- Closes the body side of a hollow right thigh strut, in which a slide telescopes.
- Datum: the hinge pin at the slide's top, with the slide drawn out 20 mm of its 80; x runs down the thigh, y backward.
- Strut: open side 62 mm wide (y −29 to 33) from x = 46, turning back below x = 222 to a knee drum of 77 mm at (316, 68). Along each straight edge stands a wall 1.25 mm thick and 2.5 mm high.
- Strut bosses for a thigh cuff's stiffener come through at (225, 35), 7.7 mm, and (227, 8), 10.3 mm.
- M3 threads at (238, −12) and (284, 21).
- The slide has two inner ribs, 88 mm apart face to face (x = 110 and 198 at that setting); its travel must end after 80 mm.
- A cloth tail is stitched on behind the strut near x = 225.
- Twist on the closed strut: 5.3 Nm.
- Outdoors; 5,000 a year.

An open channel is weak in twist, so this cover has to work as the strut's fourth wall. It is bonded between the two standing walls, on square edges 2.5 mm deep. The closed section encloses about 900 mm², measured to the middle of its walls, so 5.3 Nm puts 5,300 / (2 × 900) = 2.9 N/mm into the glue line, about 1.2 MPa on average. Two M3 screws hold the lower end, in wells.

Glass-filled nylon is stiff at a 1.15 mm wall, and moulding gives the curved shape with its peg and fin in one piece. The rims reach 3.4 mm in from the strut's sides because the slide runs on them; between the standing walls about 2.4 mm of that is left, enough for the slide's 1.3 mm edges.

An 8 mm hollow peg stands between the slide's ribs: 88 − 8 = 80 mm of travel. The strut's bosses pass through clearance holes, so whatever is screwed to them doesn't clamp the plastic. Behind the strut a 1.2 mm fin with a slot takes the cloth tail. The lower front tip is cut blunt, where it would thin to a feather edge against the drum.

The model, in FreeCAD:

```python
"""Right strut cover. It is drawn as the left one, with y backward, and then mirrored: in the result y runs forward. z points away from the wearer, and the strut's open side lies at z = -6."""

import math
import FreeCAD as App
import Part
from FreeCAD import Vector

KNEE_AT = (316, 68, -13)  # inner face of the knee drive, from the hinge pin
THIGH_RANGE = (-20, 60)
RIM_Z = 7  # the drum's open end
DRAFT = 1.5
KNEE_R = 38.5
COVER_WALL = 1.15
STRUT_Z = KNEE_AT[2] + RIM_Z  # parting of strut, slide and cover
FRONT, REAR, COVER_H, MOUTH = -29, 33, 4.5, 38
STRUT_ROWS = [(30, FRONT, 30, REAR, COVER_H), (120, FRONT, 120, REAR, COVER_H), (222, FRONT, 222, REAR, COVER_H), (246, -20, 240, 39, COVER_H),
              (275, 1, 258, 51, COVER_H), (305, 24, 277, 68, COVER_H), (330, 42, 296, 88, COVER_H)]
COLLAR = (8, 1.8)
SKIRT, SKIRT_ENDS, COVER_RIM = (1.25, 2.5, 0.2), (221, 203), 3.4  # the cover is bonded between two skirts: thickness, depth, how far they stand out
FIN = [(205, 30), (214, 68), (240, 80), (290, 84), (290, 60), (250, 30)]
FIN_SLOT = (234, 58, 24, 4, 35)  # x, y, length, width, angle
FIN_T, SLIDE_L, SLIDE_RIB, PEG_D = 1.2, 200, 2, 8
CUFF_SCREW_AT, CUFF_EAR, CUFF_BOSS = [(20, 17), (10, -30), (-20, -24)], 8, 10.6  # round the cuff and along it, from its strap; the stiffener is screwed straight onto three cast bosses
CUFF_HOOP = (8, 20, 50, -8)
CUFF_AT = (198, 20)
CUFF_LEAN = 14
CUFF_Z = -11.3


def slant(angle):
    return math.tan(math.radians(angle))


def outline(points, z, less=0.0, radius=0.0):
    """A closed convex outline, drawn counterclockwise, with its corners rounded and then drawn in by less."""
    r = max(radius - less, 0)
    corners = []
    for k, p in enumerate(points):
        before, after = points[k - 1], points[(k + 1) % len(points)]
        m = Vector(p[1] - before[1], before[0] - p[0], 0).normalize()
        n = Vector(after[1] - p[1], p[0] - after[0], 0).normalize()
        centre = Vector(p[0], p[1], z) - (m + n) * (max(radius, less) / (1 + m.dot(n)))
        corners.append((centre + m * r, centre + (m + n).normalize() * r, centre + n * r))
    if not r:
        places = [c[0] for c in corners]
        return Part.makePolygon(places + places[:1])
    edges = []
    for a, b in zip(corners, corners[1:] + corners[:1]):
        edges += [Part.Arc(*a).toShape(), Part.LineSegment(a[2], b[0]).toShape()]
    return Part.Wire(edges)


def tapered(points, z0, z1, radius=0.0, draft=DRAFT):
    """The solid on an outline at z0, that narrows toward z1."""
    return Part.makeLoft([outline(points, z0, 0, radius), outline(points, z1, abs(z1 - z0) * slant(draft), radius)], True, True)


def peg(x, y, d, z0, z1, draft=DRAFT):
    """A round boss or pin, d across at z0, that narrows toward z1."""
    h = abs(z1 - z0)
    return Part.makeCone(d / 2, d / 2 - h * slant(draft), h, Vector(x, y, z0), Vector(0, 0, 1 if z1 > z0 else -1))


def pad(x, y, length, width, z0, z1, radius=0.0, draft=DRAFT):
    """A block, length x width at z0, that narrows toward z1."""
    a, b = length / 2, width / 2
    return tapered([(x - a, y - b), (x + a, y - b), (x + a, y + b), (x - a, y + b)], z0, z1, radius, draft)


def blend(rows, x):
    """The row at x, on curves that pass through the given rows and never overshoot them."""
    rates = [[(v - u) / (b[0] - a[0]) for u, v in zip(a, b)] for a, b in zip(rows, rows[1:])]
    slopes = [rates[0], *([2 * p * q / (p + q) if p * q > 0 else 0 for p, q in zip(a, b)] for a, b in zip(rates, rates[1:])), rates[-1]]
    k = max([0, *(i for i in range(len(rows) - 1) if rows[i][0] <= x)])
    h = rows[k + 1][0] - rows[k][0]
    t = (x - rows[k][0]) / h
    return [(1 + 2 * t) * (1 - t) ** 2 * a + t * (1 - t) ** 2 * h * p + t * t * (3 - 2 * t) * b + t * t * (t - 1) * h * q for a, b, p, q in zip(rows[k], rows[k + 1], slopes[k], slopes[k + 1])][1:]


def spline(points, start, end):
    """The smooth cubic edge through points, at parameters 0, 1, 2..., with the given derivatives at its ends."""
    n = len(points) - 1
    sums, factors = [start], [0.0]
    for k in range(1, n):
        f = 1 / (4 - factors[-1])
        sums.append(((points[k + 1] - points[k - 1]) * 3 - sums[-1]) * f)
        factors.append(f)
    slopes = [end]
    for k in range(n - 1, -1, -1):
        slopes.append(sums[k] - slopes[-1] * factors[k])
    slopes = slopes[::-1]
    ahead = [p + m * (1 / 3) for p, m in zip(points, slopes)]
    behind = [p - m * (1 / 3) for p, m in zip(points, slopes)]
    poles = [points[0], ahead[0], *(behind[k] * 2 - ahead[k - 1] for k in range(1, n)), behind[n], points[n]]
    curve = Part.BSplineCurve()
    curve.buildFromPolesMultsKnots(poles, [4] + [1] * (n - 1) + [4], [float(k) for k in range(n + 1)], False, 3)
    return curve.toShape()


def skin(rows, full, wall=0.0, rim=0.0, count=40):
    """The smooth body through rows below the parting, which it passes by 1 mm. full: 2 gives an ellipse, 4 a fuller section. With wall: the room inside it."""
    run = [0.0]
    for a, b in zip(rows, rows[1:]):
        run.append(run[-1] + max(math.dist(a[k:k + 2], b[k:k + 2]) for k in (0, 2)))
    table, sections = [(s, *row) for s, row in zip(run, rows)], []
    unit = []
    for k in range(13):
        c, s = math.cos(math.radians(15 * k)), math.sin(math.radians(15 * k))
        m = (abs(c) ** full + abs(s) ** full) ** (1 / full)
        unit.append((c / m, s / m))
    for k in range(count + 1):
        row, ahead = blend(table, run[-1] * k / count), blend(table, run[-1] * k / count + 0.1)
        a, b = Vector(row[0], row[1], 0), Vector(row[2], row[3], 0)
        across = (b - a).normalize()
        lean = [max(abs(across.cross((Vector(ahead[i], ahead[i + 1], 0) - p).normalize()).z), 0.7) for i, p in ((0, a), (2, b))]
        inset = [min(rim / v, (b - a).Length / 2 - 1) for v in lean]
        a, b, high = a + across * inset[0], b - across * inset[1], max(row[4] - wall, 0.5) + 1

        def point(u, v):
            p = (a + b) * 0.5 + across * (u * ((b - a).Length / 2 - slant(2 * DRAFT) * v * high))
            return Vector(p.x, p.y, STRUT_Z + 1 - v * high)

        ways = [(point(u, 0.01) - point(u, 0)) * (27 * u) for u in (1, -1)]
        crown = spline([point(*p) for p in unit], *ways)
        base = [point(u / 3, 0) for u in range(-3, 4)]
        sections.append(Part.Wire([crown, spline(base, base[1] - base[0], base[-1] - base[-2])]))
    return Part.makeLoft(sections, True, False, False, 8)


def walk(s):
    """The place at distance s along the stiffener, on its first flat, which fans, or the straight beside it; a negative s goes the other way round."""
    count, flat, _, taper = CUFF_HOOP
    length = flat / 2
    fan = math.degrees(math.atan(math.sin(math.radians(taper)) * math.tan(math.pi / count)))
    way, part = math.copysign(1, s), min(abs(s), length)
    radius = length / math.radians(fan)
    turn = App.Placement(Vector(0, 0, 0), App.Rotation(Vector(0, 0, 1), way * fan * part / length), Vector(0, radius, 0))
    return turn * App.Placement(Vector(way * (abs(s) - part), 0, 0), App.Rotation())


PEG_X = SLIDE_L - SLIDE_RIB - THIGH_RANGE[1] - PEG_D / 2  # the cover's peg, which ends the slide's travel
CUFF = App.Placement(Vector(*CUFF_AT, 0), App.Rotation(Vector(0, 0, 1), 90 + CUFF_LEAN))
CUFF_SCREWS = [tuple((CUFF * walk(s)).multVec(Vector(0, h, 0)))[:2] for s, h in CUFF_SCREW_AT]  # two in ears behind the strut, one inside it
COVER_SCREWS = [(238, -12), (284, 21)]


def cuff_feet(more):
    """The three bosses reach past the cover, two of them through it, so that no plastic lies under the stiffener."""
    return [peg(x, y, d + more, STRUT_Z, CUFF_Z, 1) for (x, y), d in zip(CUFF_SCREWS, (CUFF_EAR, CUFF_EAR, CUFF_BOSS))]


def skirts(play=0.0):
    """The strut's two walls, carried on past the parting; with play, their room in the cover."""
    thick, deep, proud = SKIRT
    return [pad((MOUTH + 0.2 + end) / 2, y + way * (thick / 2 - proud), end - MOUTH - 0.2 + 2 * play, thick + 2 * play, STRUT_Z + 5 * play, STRUT_Z - deep - 20 * play, 0, 2) for y, way, end in zip((FRONT, REAR), (1, -1), SKIRT_ENDS)]


COVER_SEAT = STRUT_Z - 2.6  # the cover's screws bear here
COVER_TIP = KNEE_AT[0] - 4.8  # its front rim ends blunt, where it would run out against the knee drum


def strut_cover_cuts():
    holes = cuff_feet(0.3)[1:]
    for x, y in COVER_SCREWS:
        holes.append(peg(x, y, 3.5, COVER_SEAT - 0.1, STRUT_Z, 1).fuse(peg(x, y, 6.6, CUFF_Z, COVER_SEAT, 2)))
    x, y, length, width, angle = FIN_SLOT
    slot = pad(0, 0, length, width, STRUT_Z - 3, STRUT_Z + 1, 1.5)
    slot.rotate(Vector(0, 0, 0), Vector(0, 0, 1), angle)
    slot.translate(Vector(x, y, 0))
    mouth = Part.makeBox(20, 100, 26.5, Vector(MOUTH - 20 + COLLAR[0] + 0.2, -50, STRUT_Z - 8))
    knee = Part.makeCylinder(KNEE_R + 0.05, 20, Vector(*KNEE_AT) - Vector(0, 0, 5))
    return [mouth, knee, *holes, slot,
            pad(COVER_TIP + 5, KNEE_AT[1] - KNEE_R, 10, 10, STRUT_Z - COVER_H, STRUT_Z + 1)]


def make_left_strut_cover():
    bosses = [peg(x, y, 9.4, CUFF_Z, STRUT_Z + 2) for x, y in COVER_SCREWS]
    cover = skin(STRUT_ROWS, 3).common(Part.makeBox(500, 300, 50, Vector(-50, -150, STRUT_Z - 50)))
    cover = cover.fuse(tapered(FIN[::-1], STRUT_Z, STRUT_Z - FIN_T, 6, 3)).removeSplitter()
    lands = [pad((MOUTH + end) / 2, y, end - MOUTH - 1, 2.8, STRUT_Z, STRUT_Z - SKIRT[1]) for y, end in zip((FRONT + 2.2, REAR - 2.2), SKIRT_ENDS)]  # square edges, for the bond
    cover = cover.fuse(lands).removeSplitter()
    cover = cover.cut(skirts(0.1))
    cover = cover.cut(skin(STRUT_ROWS, 3, COVER_WALL, COVER_RIM).cut(bosses))  # the wide rims carry the slide
    cover = cover.fuse(peg(PEG_X, 0, PEG_D + 0.1, STRUT_Z - 3.4, STRUT_Z + 4, 1)).removeSplitter()
    cover = cover.cut([peg(PEG_X, 0, PEG_D - 3.6, STRUT_Z + 4, STRUT_Z - 2.6, 1), *strut_cover_cuts()])
    return cover.removeSplitter()


shape = make_left_strut_cover()

result = shape.mirror(Vector(0, 0, 0), Vector(0, 1, 0))
Part.show(result)
```
